- Guides the right side of a hot-swap drive carrier in its bay, takes up play, and houses two light pipes.
- Datum: x outwards from the face against a 0.5 mm steel strip, y rearwards from the carrier's front, z up from its bottom.
- Bay groove: z 0.45 to 13.65, floor at x 3.2.
- Length available: y 15.6 to 117.
- Drive screws at y 26.8 and 103.4, z 3.25. Their heads, 4.5 mm across and 2.3 high, seat on the strip.
- Strip holes for fastening: 1.75 mm at y 21.5, 55, 89 and 110, z 3.5, countersunk at 120° to 3 mm on the drive's side, where nothing may stand proud.
- Light pipes: 1.2 mm high, x 0.13 to 1.53, at z 6.7 and 9.2. Each has a lug 2.5 mm long and 1 mm high at y 20, on the side away from the other pipe.
- Flame class V-0; 500 swaps.
- 300,000 a year.

Springs, grooves and fastening can all be moulded in one piece of PC-ABS V0, 2.9 mm thick.

The body is 12.2 mm high, 12.9 mm at the front end, and runs free in the groove. Two bowed leaves, 14.1 mm over their crests, take up the play and give 0.45 mm each. Each is free at its front end. With 10 mm from crest to root and 1.05 mm of thickness, the stress is 3 × 2400 × 1.05 × 0.45 / (2 × 10²) = 17 MPa. The slot behind each leaf is 1.3 mm wide, and draft narrows it to 1.24 mm at the strip. The free end, 7.6 mm beyond the crest, moves 0.45 × (1 + 3 × 7.6 / (2 × 10)) = 0.96 mm, which leaves 0.28 mm; a 1 mm slot would narrow to 0.94 mm, 0.02 mm too little. Between the upper slot and the pipe groove below it, at least 0.7 mm of plastic is left.

Notches 5.5 and 7 mm wide let the screw heads through to the steel, so no plastic is clamped and none can creep loose. The heads stay 0.6 mm inside the rail's outer face.

Four 1.6 mm studs are heat-formed into the countersinks and end below the strip's surface. The model shows them formed; they are moulded straight, 0.82 mm long. The pipe grooves are 1.65 mm deep and leave 1.25 mm of wall. The rear end tapers to find the groove.

The model, in CadQuery:

```python
"""Right rail, with its studs as they are after heat-forming."""

from math import radians, tan
import cadquery as cq

DRAFT = 0.6
SHORT_DRAFT = 1
DRIVE_W = 69.85
DRIVE_L = 100.2
DRIVE_FRONT = 17.2
DRIVE_Z = 0.25
DRIVE_Y, REAR = DRIVE_FRONT + DRIVE_L / 2, DRIVE_L / 2
MOUNT_Y = (REAR - 90.6, REAR - 14)
MOUNT_Z = 3
HEIGHT = 15
BACK = 15.5
LAMP_X = 36.25
SHIELD_T = 0.08
LINER_T = 0.5
RAIL_X = DRIVE_W / 2 + LINER_T
RIGHT_T = 2.9
RAIL_Y = (BACK + SHIELD_T, 116)
RAIL_Z = (0.8, 13)
ROOT_Y, ROOT_Z, JOINT_Y = (23, 28), (0.6, 13.5), (63, 77)
BOW_Y, BOW_CRESTS = (33.5, 49.5), (0, 14.1)  # the bay's groove, 13.2 high, presses each bow in by 0.45
BOW_T, BOW_SLOT, BOW_ROOT = 1.05, 1.3, 51.5  # a leaf's free end moves 0.96 into its slot
SCREW_Y = [DRIVE_Y + y for y in MOUNT_Y]
SCREW_Z = DRIVE_Z + MOUNT_Z
NOTCH_W, NOTCH_R = (5.5, 7), 2.5
STUD_Z = 3.5
STUDS = [(y, STUD_Z) for y in (21.5, 55, 89, 110)]  # heat stakes, sunk in the liner
STUD_D = 1.6
STUD_SINK = 3
STUD_CONE = 120
STUD_HEAD = 2.86
PIPE_H = 1.2
PIPE_Z = (6.7, 9.2)
LUG_Y, LUG, PIPE_PLAY = 20, (2.5, 1), 0.2


def ahead(y):
    """An upright plane that faces the front."""
    return cq.Workplane("XZ", origin=(0, y, 0))


def rounded(width, height, radius):
    """A rectangle with round corners."""
    return cq.Sketch().rect(width, height).vertices().fillet(radius)


def pipe_grooves():
    """The grooves for the light pipes in the right rail, each with a notch for the pipe's lug."""
    depth = 2 * (LAMP_X - RAIL_X)
    grooves = (
        cq.Workplane("YZ")
        .pushPoints([(sum(RAIL_Y) / 2, z) for z in PIPE_Z])
        .rect(RAIL_Y[1] - RAIL_Y[0], PIPE_H + PIPE_PLAY)
        .extrude(depth)
    )
    lugs = (
        cq.Workplane("YZ")
        .pushPoints([(LUG_Y, z + side * LUG[1] / 2) for side, z in zip((-1, 1), PIPE_Z)])
        .rect(LUG[0] + PIPE_PLAY, PIPE_H + LUG[1] + PIPE_PLAY)
        .extrude(depth)
    )
    grooves = grooves.union(lugs)
    for y, width in zip(SCREW_Y, NOTCH_W):  # no thin web is left over the screws' notches
        grooves = grooves.union(cq.Workplane("YZ").center(y, PIPE_Z[0] - 1.2).rect(width - 1, 2).extrude(depth))
    return grooves


thickness = RIGHT_T
(front, end), (low, high) = RAIL_Y, RAIL_Z
bow_mid, bow_half = sum(BOW_Y) / 2, (BOW_Y[1] - BOW_Y[0]) / 2


def outside():
    """The plane of the rail's outer side."""
    return cq.Workplane("YZ", origin=(thickness, 0, 0))


def bow_window(z):
    """The space around one bow."""
    return cq.Workplane(origin=(0, BOW_Y[0] - 0.1, z)).box(
        3 * thickness, 2 * bow_half + 0.6, 6, centered=(True, False, True)
    )


rail = (
    cq.Workplane("YZ")
    .polyline([(ROOT_Y[0], low), (end - 5, low), (end, low + 1), (end, high - 0.6), (end - 4, high), (ROOT_Y[0], high)])
    .close()
    .extrude(thickness, taper=SHORT_DRAFT)
)
# the higher root runs down into the rail
root = (
    cq.Workplane("YZ")
    .polyline([(front, ROOT_Z[0]), (SCREW_Y[0], ROOT_Z[0]), (ROOT_Y[1] + 5, 2 * high - ROOT_Z[1]),
               (ROOT_Y[0], ROOT_Z[1]), (front, ROOT_Z[1])])
    .close()
    .extrude(thickness, taper=SHORT_DRAFT)
)
rail = rail.union(root)

for z, crest in zip(RAIL_Z, BOW_CRESTS):  # bowed strips take up the play in the bay's groove
    rise = z - crest
    reach = (bow_half**2 + rise**2) / (2 * rise)  # from the crest to the arc's centre
    bow = (
        cq.Workplane("YZ", origin=(0, bow_mid, crest + reach))
        .circle(abs(reach))
        .extrude(thickness, taper=SHORT_DRAFT)
        .intersect(bow_window(z))
    )
    rail = rail.union(bow)

grow = thickness * tan(radians(SHORT_DRAFT))
for y, width in zip(SCREW_Y, NOTCH_W):  # the screws' heads pass the plastic and seat on the liner, inside all sliding faces
    notch = (
        cq.Workplane("YZ", origin=(thickness, y, 0))
        .placeSketch(rounded(width + 2 * grow, 2 * (SCREW_Z + NOTCH_R + grow), NOTCH_R + grow))
        .extrude(-thickness, taper=SHORT_DRAFT)
    )
    rail = rail.cut(notch)

for z, crest, way in zip(RAIL_Z, BOW_CRESTS, (-1, 1)):  # each bow is a leaf, free at its front end
    under = way * (BOW_T + BOW_SLOT / 2)
    slot_z, slot_crest = z - under, crest - under
    inward = -way * BOW_SLOT / 2
    rise = z - crest
    reach = (bow_half**2 + rise**2) / (2 * rise)
    radius = abs(reach)
    lean_y = bow_half * BOW_SLOT / 2 / radius
    lean_z = (reach - rise) * BOW_SLOT / 2 / radius

    # the slot's inner side and its straight root
    inner = (
        outside()
        .moveTo(BOW_Y[0] + lean_y, slot_z + lean_z)
        .threePointArc((bow_mid, slot_crest + inward), (BOW_Y[1] - lean_y, slot_z + lean_z))
        .tangentArcPoint((BOW_Y[1], slot_z + inward), relative=False)
        .lineTo(BOW_ROOT, slot_z + inward)
        .threePointArc((BOW_ROOT + BOW_SLOT / 2, slot_z), (BOW_ROOT, slot_z - inward))
        .lineTo(BOW_Y[1] - 1.5, slot_z - inward)
        .threePointArc((bow_mid, slot_crest), (BOW_Y[0], slot_z))
        .close()
        .extrude(-thickness, taper=DRAFT)
    )
    # the slot's side along the leaf
    centre = (thickness, bow_mid, slot_crest + reach)
    outer = (
        cq.Workplane("YZ", origin=centre)
        .circle(radius + BOW_SLOT / 2)
        .extrude(-thickness, taper=DRAFT)
        .cut(cq.Workplane("YZ", origin=centre).circle(radius - 0.2).extrude(-thickness))
        .intersect(bow_window(z))
    )
    # the gap at the free end
    gap = (
        outside()
        .center(BOW_Y[0] - 0.1, z)
        .rect(1, 2 * BOW_T + 2 * BOW_SLOT + 0.1)
        .extrude(-thickness, taper=DRAFT)
    )
    rail = rail.cut(inner).cut(outer).cut(gap)

rail = rail.cut(outside().center(SCREW_Y[1] - 8, 4).rect(2.4, 1.1).extrude(-thickness, taper=DRAFT))

# shallow round marks and two panels
rail = rail.cut(outside().pushPoints([(bow_mid, 4.8), (end - 5.5, 4.8)]).circle(2.3).extrude(-0.1))
for start, stop in ((end - 16, end - 5), (BOW_ROOT + 1.5, JOINT_Y[0])):
    rail = rail.cut(outside().center((start + stop) / 2, high).rect(stop - start, 4).extrude(-0.1))

# the seam behind the upper bow, and a short one behind that
seam = (
    ahead(JOINT_Y[0])
    .polyline([(0, high - 0.25), (thickness - 0.2, high - 0.25), (thickness - 0.2, high - 2),
               (thickness, high - 2), (thickness, high), (0, high)])
    .close()
    .extrude(0.5)
)
rail = rail.cut(seam).cut(ahead(JOINT_Y[1]).center(0.5, high).rect(1, 0.4).extrude(0.5))

# lead-in
rail = rail.cut(
    cq.Workplane("XY")
    .polyline([(thickness, end - 3), (thickness, end), (thickness - 0.6, end)])
    .close()
    .extrude(HEIGHT)
)

# cored from inside
core_y = (STUDS[1][0] + STUDS[2][0]) / 2
for y in (core_y - 15.5 / 2, core_y + 15.5 / 2):
    rail = rail.cut(
        cq.Workplane("YZ", origin=(0, y, STUD_Z))
        .placeSketch(rounded(14, 2.8, 0.8))
        .extrude(thickness - 1.6, taper=SHORT_DRAFT)
    )

rail = rail.cut(pipe_grooves())

slope = tan(radians(STUD_CONE / 2))
top = LINER_T - (STUD_SINK - STUD_HEAD) / 2 / slope
neck = top - (STUD_HEAD - STUD_D) / 2 / slope
for y, z in STUDS:
    stud = (
        cq.Workplane("XY", origin=(0, y, z))
        .polyline([(0, 0), (0, STUD_D / 2), (-neck, STUD_D / 2), (-top, STUD_HEAD / 2), (-top, 0)])
        .close()
        .revolve(360, (0, 0, 0), (1, 0, 0))
    )
    rail = rail.union(stud)

result = rail
```
